A robot's front casters sit on a beam that swings about a short shaft running fore and aft. Your part holds one end of that shaft; one stands ahead of the beam and one behind it.

It fits between two plates, 123 mm apart, each with two 6.6 mm holes set 20 mm apart across the robot. The shaft is 19.95 mm in diameter, its axis 91 mm above the lower plate. The inner faces of the two supports must be 59.4 mm apart, with the holes' centres 7.5 mm out from them, and the shaft is 69.4 mm long, with an M8 thread in each end. Casters sweep past, so keep within 24 mm either side of the shaft's axis and 24 mm deep along it.

A sill struck hard pushes 2,600 N up on the shaft and 1,960 N back along it. Both forces act at the casters' axles, 68 mm below the shaft and 25 mm behind its middle, so they also tilt it. We need 3,000 a year.

The backward blow decides the thickness. If one post takes all 1,960 N at 91 mm of its 123 mm height, it bends with 1,960 x 91 x 32/123 = 46 N m. I choose 15 x 35 mm bar. At the shaft's seat, with the recess and the screw hole taken out, about 670 mm³ of section modulus remains. That gives 69 MPa.

The blow also tilts the shaft, with 1,960 x 68 + 2,600 x 25 = 198,000 N mm. The middles of its seats are 64.4 mm apart, so the rear post takes 2,600/2 + 198,000/64.4 = 4,400 N upward. This acts 5 mm off the bar's middle and adds up to 22 N m of bending. With 13 MPa of plain pressure on the 335 mm² that remain at the seat, the stress comes to about 115 MPa, less than half of the 240 MPa at which 6061-T6 yields.

The shaft is 10 mm longer than the gap, so each post has a 20 mm seat, 5 mm deep, with a 9 mm hole on through for an M8 screw that draws the shaft home. The seat's mouth is chamfered 0.5 mm for easy entry.

Each end has two M6 threads, 20 mm apart and 14 mm deep. The upper drillings stop 5 mm above the seat. All this needs only flat bar, sawn, milled and tapped, with no mould or die to buy.

CAD program (CadQuery, mm):

```python
"""Roll post."""

import cadquery as cq

BOTTOM_Z, BOTTOM_T = 23, 4
MIDDLE_Z = 150
FLOOR = BOTTOM_Z + BOTTOM_T
POST_THREAD = 8
LEAD_IN = 0.5
SHAFT_D = 20
SHAFT_SEAT = 5
PILLAR_SCREW, PILLAR_THREAD = 10, 14
ROLL_Z = 118
ROLL_POST = (15, 35, MIDDLE_Z - FLOOR)
CLEAR = {3: 3.4, 4: 4.5, 5: 5.5, 6: 6.6, 8: 9}
PITCH = {3: 0.5, 4: 0.7, 5: 0.8, 6: 1, 8: 1.25}
TAP_DRILL = {3: 2.5, 4: 3.3, 5: 4.2, 6: 5, 8: 6.8}


def tapped(body, end, points, m, depth):
    """Blind tapped holes, drilled three pitches deeper."""
    return (
        body.faces(end)
        .workplane(origin=(0, 0, 0))
        .pushPoints(points)
        .cboreHole(TAP_DRILL[m], m, depth, depth + 3 * PITCH[m])
    )


PILLAR_HOLES = [(0, s * PILLAR_SCREW) for s in (1, -1)]


def pillar(size, bore_z, ends):
    """A length of flat bar with a seat for a shaft in its inner cheek, tapped at the given ends."""
    width = size[0]
    cheek = cq.Plane(origin=(-width / 2, 0, bore_z), xDir=(0, 1, 0), normal=(-1, 0, 0))
    bar = (
        cq.Workplane("XY")
        .box(*size, centered=(True, True, False))
        .copyWorkplane(cq.Workplane(cheek))
        .cboreHole(CLEAR[POST_THREAD], SHAFT_D, SHAFT_SEAT)
        .faces("<X")
        .edges("%CIRCLE")
        .chamfer(LEAD_IN)
    )
    for end in ends:
        bar = tapped(bar, end, PILLAR_HOLES, 6, PILLAR_THREAD)
    return bar


def make_roll_post():
    """Stands between bottom and middle plate, one before and one behind the roll beam, and seats an end of its shaft."""
    return pillar(ROLL_POST, ROLL_Z - FLOOR, [">Z", "<Z"])


result = make_roll_post()
```
